A sprung measuring wheel hangs from a bar, guided by two vertical rods. Two brackets, one from each side of the bar, reach down and overlap to hold the rods. This is the lower one, which lies directly on the rods; 400 a year.

Datum: midway between the rods, on their top faces. The rods have 12 mm heads with M4 threads at x ±12.5. The bar runs along x. It is 20 mm wide and reaches from 44.5 to 56 mm above the datum; its side at y +10 has M3 threads at x ±15, 50.5 mm up. The second bracket, of 1.5 mm sheet, comes down at y −10 with a 1.5 mm inner bend radius, and its foot lies on yours.

The springs push up with up to 27 N. The wheel, 97 mm below the datum, may drag with 10 N along x.

An L is enough, since the second bracket closes the frame from the other side. It is laser-cut from 1.5 mm 304 sheet and bent once.

The leg stands flat against the bar's side at y 10 and ends level with its top, 56 mm up. Two 3.4 mm holes meet the bar's threads. The foot lies on the rods' heads and has two 4.5 mm holes, so one M4 screw for each rod clamps both feet at once.

The foot stops at y −7. The other bracket's bend begins at about y −8.5, so the two feet lie flat on each other without touching the radius.

Width is what resists the drag: 10 N about 147 mm below the bar's screws gives 1.5 N·m in the plane of the leg. At 45 mm wide, less its two holes, that is under 5 MPa even if this leg takes it all. The width also leaves 7.5 mm from the outer screws to the edges.

CAD program (CadQuery, mm):

```python
"""Outer hanger. Origin between the rods. The feet of the two hangers lie on each other; the inner one is lifted."""

import cadquery as cq

CLEAR = {2: 2.2, 3: 3.4, 4: 4.5, 5: 5.5, 6: 6.6, 8: 9}
LINK_Z = 141.5
LINK_H = 11.5
LINK_W = 20
HANGER_Z, HANGER_T, HANGER_W, HANGER_SCREW_X, HANGER_SCREW_Z = 97, 1.5, 45, 15, 147.5
ROD_X = 12.5

lift = 0

leg, foot, top = LINK_W / 2, lift + HANGER_T, LINK_Z + LINK_H - HANGER_Z

part = (
    cq.Workplane("YZ")
    .polyline([
        (-7, lift),
        (leg + HANGER_T, lift),
        (leg + HANGER_T, top),
        (leg, top),
        (leg, foot),
        (-7, foot),
    ])
    .close()
    .extrude(HANGER_W / 2, both=True)
)
part = part.edges(cq.selectors.NearestToPointSelector((0, leg, foot))).fillet(HANGER_T)
part = part.edges(cq.selectors.NearestToPointSelector((0, leg + HANGER_T, lift))).fillet(2 * HANGER_T)

rod_holes = (
    cq.Workplane("XY", origin=(0, 0, lift))
    .pushPoints([(-ROD_X, 0), (ROD_X, 0)])
    .circle(CLEAR[4] / 2)
    .extrude(HANGER_T)
)
screw_holes = (
    cq.Workplane("XZ", origin=(0, leg, HANGER_SCREW_Z - HANGER_Z))
    .pushPoints([(-HANGER_SCREW_X, 0), (HANGER_SCREW_X, 0)])
    .circle(CLEAR[3] / 2)
    .extrude(-HANGER_T)
)

result = part.cut(rod_holes).cut(screw_holes)
```
